- Cools four power transistors, 5 W each, in a fan-blown supply with inlet air up to 40 °C.
- Datum (mm): x from the transistors' mounting face, y from the middle of the row, z from the circuit board's top. Air flows along y.
- Transistors: insulated TO-220F, 10 wide, standing on the board at y ±6.5 and ±19.5, mounting holes at z 17.4. Their M3 screws reach 4.9 past the face.
- Behind the face, tall capacitors begin at x 14.8; the roof is at z 33.4. Room along y: 60.
- The transistors' side must stay free, since cables run there.
- Board: two 2.7 holes at x 2.5, y ±23, for M2.5 screws from below that reach 6.4 above the board.
- 20,000 a year.

Air along the row suits a profile with fins running the same way, so I extrude aluminium 6063-T6, saw it to 54 mm, then drill and tap it.

- The spine is 5 mm thick. It holds the transistors' screws over their full 4.9 mm and leaves 1.25 mm on each side of the M2.5 threads in its foot, tapped 8 mm deep.
- Ten fins, 1 mm thick and 9 mm long, bring the width to 14 mm, 0.8 mm short of the capacitors. At a pitch of 2.7 mm the gaps are 1.7 mm.
- The middle gap is 3.6 mm wide, so the M3 holes can be drilled and tapped right through without cutting a fin.
- The top is at 31 mm.

The finned side has about 0.011 m2. At an assumed 50 W/m2K, 20 W warm it by some 35 K over the passing air; this must be tested.

CAD program (FreeCAD, mm):

```python
"""Heat sink."""

import FreeCAD as App
import Part
from FreeCAD import Vector

SIDES = (-1, 1)
SINK_LENGTH = 54
SPINE = 5
SINK_FOOT = 23
SINK_TAP = 8
FIN_T, FIN_LENGTH, FIN_PITCH, FIN_PAIRS, SCREW_GAP = 1, 9, 2.7, 5, 3.6
FET_OFFSETS = (-19.5, -6.5, 6.5, 19.5)
FET_HOLE_Z = 17.4

zs = sorted(FET_HOLE_Z + side * ((SCREW_GAP + FIN_T) / 2 + k * FIN_PITCH) for side in SIDES for k in range(FIN_PAIRS))

fins = [
    Part.makeBox(FIN_LENGTH, SINK_LENGTH, FIN_T, Vector(SPINE, -SINK_LENGTH / 2, z - FIN_T / 2))
    for z in zs
]
spine = Part.makeBox(SPINE, SINK_LENGTH, zs[-1] + FIN_T / 2, Vector(0, -SINK_LENGTH / 2, 0))
sink = spine.multiFuse(fins).removeSplitter()
long_edges = [e for e in sink.Edges if abs(e.tangentAt(e.FirstParameter).y) > 0.99]
sink = sink.makeFillet(0.4, long_edges)

fet_holes = [
    Part.makeCylinder(3 / 2, SPINE, Vector(0, y, FET_HOLE_Z), Vector(1, 0, 0))  # M3
    for y in FET_OFFSETS
]
foot_holes = [
    Part.makeCylinder(2.5 / 2, SINK_TAP, Vector(SPINE / 2, side * SINK_FOOT, 0))  # M2.5
    for side in SIDES
]

result = sink.cut(fet_holes + foot_holes).removeSplitter()
Part.show(result)
```
